One servo works both jaws of a small robot's claw, and this is the jaw it drives; it must grip pieces of up to 10 mm and 20 g about 34 mm ahead of its axis, and swing open by 70°. With the servo's shaft as datum, x forward and y left, the jaws meet at y = −9 and the other jaw turns about y = −18, equally and the opposite way, by teeth of module 2, 9 to the full circle, with a 25° pressure angle. The servo's horn has a 6.9 mm hub and one arm 16 mm long, 5.2 mm wide at the root and 3.8 at the tip, and gives up to 0.18 N·m; fixed plates above and below leave 3.4 mm for the jaw and end 12.6 mm ahead of the shaft, and 50 jaws are needed a year.

Horn, teeth and finger all lie in one plane, so the jaw is one flat PLA print, 3 mm thick in a 3.4 mm space. Printed lying down, the teeth stand upright and get their shape from the outline.

The horn lies in a cut-out of its own shape with 0.1 mm on each side, and drives without screws; the plates above and below keep the jaw on it. About 2 mm of finger remains on each side of the arm near its tip.

Seven teeth of the nine are there; the finger takes the place of the rest. They are stubbed and have 0.25 mm of backlash for the printer's scatter. Half of the torque crosses them: 0.09 / 0.009 = 10 N.

The finger is 41 mm long. Its tip meets the other jaw first, as the gripping face behind it lies 0.55 mm further back. Three small round notches in that face, from 33.4 to 37.8 mm, give a hold on thin upright rods from about 1.9 mm; thinner ones lie loose in them and must be gripped between the tips or, if over 1.1 mm, on the flat just behind the notches.

CAD program (FreeCAD, mm):

```python
"""Left jaw."""

import FreeCAD as App
import Part
from FreeCAD import Vector
from math import acos, cos, degrees, radians, sin, tan

T = 3  # the jaw's thickness
EDGE = 0.3  # chamfer on the mouths of holes and slots
HUB_D = 6.9
HORN_REACH = 16
HORN_ROOT_W = 5.2
HORN_TIP_W = 3.8
HORN_FIT = 0.1  # each side of a horn in its cut-out
MODULE, TEETH, PRESSURE_ANGLE, BACKLASH, ADDENDUM, DEDENDUM = 2, 9, 25, 0.25, 0.85, 1.15
JAW_Y = MODULE * TEETH / 2
JAW_L, JAW_OUT, JAW_IN, JAW_KNEE, JAW_BITE = 41, 3.7, -4.2, 28.4, 30
JAW_NOTCHES, JAW_NOTCH_R = (33.4, 35.7, 37.8), 0.75
JAW_SLOT_END = 18  # the horn's cut-out runs on past its tip

ORIGIN = Vector(0, 0, 0)
UP = Vector(0, 0, 1)


def toward(start, length, angle):
    return start + Vector(length * cos(radians(angle)), length * sin(radians(angle)), 0)


def line(a, b):
    return Part.LineSegment(a, b).toShape()


def arc(a, b, c):
    return Part.Arc(a, b, c).toShape()


def prism(edges):
    return Part.Face(Part.Wire(edges)).extrude(UP * T)


def outline(*corners):
    """A polygon through (x, y) or (x, y, corner radius)."""
    points = [Vector(c[0], c[1], 0) for c in corners]
    joints = []
    for i, corner in enumerate(corners):
        p = points[i]
        if len(corner) == 2:
            joints.append((p,))
            continue
        radius = corner[2]
        before = (points[i - 1] - p).normalize()
        after = (points[(i + 1) % len(points)] - p).normalize()
        half = before.getAngle(after) / 2
        middle = (before + after).normalize()
        joints.append((p + before * (radius / tan(half)),
                       p + middle * (radius / sin(half) - radius),
                       p + after * (radius / tan(half))))
    edges = []
    for i, joint in enumerate(joints):
        if len(joint) == 3:
            edges.append(arc(*joint))
        edges.append(line(joint[-1], joints[(i + 1) % len(joints)][0]))
    return prism(edges)


def tapered(x0, r0, x1, r1):
    """Two round ends on the x axis, joined by straight flanks."""
    lean = degrees(acos((r0 - r1) / (x1 - x0)))
    start, end = Vector(x0, 0, 0), Vector(x1, 0, 0)
    a, b, c, d = toward(start, r0, lean), toward(start, r0, -lean), toward(end, r1, -lean), toward(end, r1, lean)
    return prism([arc(a, Vector(x0 - r0, 0, 0), b), line(b, c), arc(c, Vector(x1 + r1, 0, 0), d), line(d, a)])


def horn_outline(grow=0.0, reach=HORN_REACH):
    tip = reach - HORN_TIP_W / 2
    tip_w = HORN_ROOT_W - (HORN_ROOT_W - HORN_TIP_W) * tip / (HORN_REACH - HORN_TIP_W / 2)
    hub = Part.makeCylinder(HUB_D / 2 + grow, T)
    return hub.fuse(tapered(0, HORN_ROOT_W / 2 + grow, tip, tip_w / 2 + grow)).removeSplitter()


def tooth_outline():
    """One involute tooth on +x, stubbed."""
    base, root, tip = JAW_Y * cos(radians(PRESSURE_ANGLE)), JAW_Y - DEDENDUM * MODULE, JAW_Y + ADDENDUM * MODULE
    roll = lambda r: degrees(tan(acos(base / r)) - acos(base / r))
    half = lambda r: 90 / TEETH - degrees(BACKLASH / 4 / JAW_Y) + roll(JAW_Y) - roll(r)
    radii = (base, (base + tip) / 2, tip)
    a, b, c = [toward(ORIGIN, r, half(r)) for r in radii]
    d, e, f = [toward(ORIGIN, r, -half(r)) for r in radii]
    tooth = prism([line(ORIGIN, a), arc(a, b, c), line(c, f), arc(f, e, d), line(d, ORIGIN)])
    return tooth, root


def jaw_profile():
    """The finger points along x and shuts on the claw's middle."""
    tooth, root = tooth_outline()
    shut, bite = 0.05 - JAW_Y, 0.6 - JAW_Y
    finger = [(0, JAW_OUT + 3), (11, JAW_OUT + 0.6, 12), (18, JAW_OUT, 30), (JAW_KNEE, JAW_OUT, 13), (JAW_L, shut + 0.4), (JAW_L, shut), (JAW_L - 2, shut),
              (JAW_L - 2.6, bite), (JAW_BITE, bite, 1), (JAW_BITE - 3.8, JAW_IN, 8), (0, JAW_IN)]
    teeth = [tooth.rotated(ORIGIN, UP, 90 + k * 360 / TEETH) for k in range(-1, TEETH - 3)]
    profile = Part.makeCylinder(root, T).multiFuse(teeth + [outline(*finger)]).removeSplitter()
    corner = Vector(6.8, 5.2, T / 2)  # where the last tooth meets the finger
    profile = profile.makeFillet(0.5, [min(profile.Edges, key=lambda e: (e.CenterOfMass - corner).Length)])
    for x in JAW_NOTCHES:
        profile = profile.cut(Part.makeCylinder(JAW_NOTCH_R, T, Vector(x, bite, 0)))
    return profile.removeSplitter()


jaw = jaw_profile().cut(horn_outline(HORN_FIT, JAW_SLOT_END)).removeSplitter()
mouths = [edge for face in jaw.Faces for wire in face.Wires if not wire.isSame(face.OuterWire) for edge in wire.Edges]
jaw = jaw.makeChamfer(EDGE, mouths)

result = jaw
Part.show(result)
```
